A robot's battery is pushed up from below between two foam pads. This part is the fixed upper stop, and also carries a circuit board. Datum: the middle of the frame plate's top; mm.

- Frame plate: a window 168 (x) by 148 (y), with M4 threads at (±96, ±20).
- Battery: 4.8 kg, its top 5.5 below the datum. An 8 mm foam pad, 140 x 64, is glued under this part and squeezed by 2.5.
- Shock: 3 g upward, about 150 N.
- Circuit board: 96 x 58, on press-in standoffs 10 high, for 4.2 holes at (±43, ±24).
- Battery plugs rise from y = 43 on; a converter stands from x = 111 on. A cover lies 40 above.
- 200 a year, indoors.

The pads hold the battery only while they stay squeezed, so stiffness matters more than strength. A flat 2 mm strip, 76 mm wide, would bow by up to 2 mm under 150 N across its 192 mm between screws. That is most of the 2.5 mm squeeze.

Folding both long edges up to 13 mm makes a channel about 38 times as stiff, from the same sheet. DC01 folds cleanly at a 2 mm inside radius, and laser cutting needs no tool. The part is zinc plated.

At 210 mm long it rests 21 mm on the plate at each end of the window, and ends 6 mm short of the converter. Its width of 76 mm stays 5 mm clear of the nearest battery plug. The flanges point up, away from the foam. The board sits between them, with 7 mm free on each side.

The part in build123d (millimetres):

```python
"""Battery clamp."""

from build123d import *

CLEAR = {3: 3.4, 4: 4.5, 5: 5.5, 6: 6.6, 8: 9}  # ISO 273 medium
STANDOFF_HOLE = 4.2


def four(x, y, cx=0, cy=0):
    return [(cx + i * x, cy + j * y) for j in (-1, 1) for i in (-1, 1)]


SHEET_T, SHEET_BEND_R = 2, 2
CLAMP_L, CLAMP_W, CLAMP_H, CLAMP_SCREWS = 210, 76, 13, four(96, 20)
CONTROL_HOLES = four(43, 24)


def strip(line, t, r):
    """The section of a folded sheet, from the corners of its middle line."""
    with BuildSketch(mode=Mode.PRIVATE) as section:
        with BuildLine():
            FilletPolyline(*line, radius=r + t / 2)
        trace(line_width=t)
    return section.sketch


side = (CLAMP_W - SHEET_T) / 2
with BuildPart() as piece:
    extrude(Plane.YZ * strip([(-side, CLAMP_H), (-side, SHEET_T / 2), (side, SHEET_T / 2), (side, CLAMP_H)], SHEET_T, SHEET_BEND_R), amount=CLAMP_L / 2, both=True)
    with Locations(*CLAMP_SCREWS):
        Hole(CLEAR[4] / 2)
    with Locations(*CONTROL_HOLES):
        Hole(STANDOFF_HOLE / 2)

result = piece.part
```
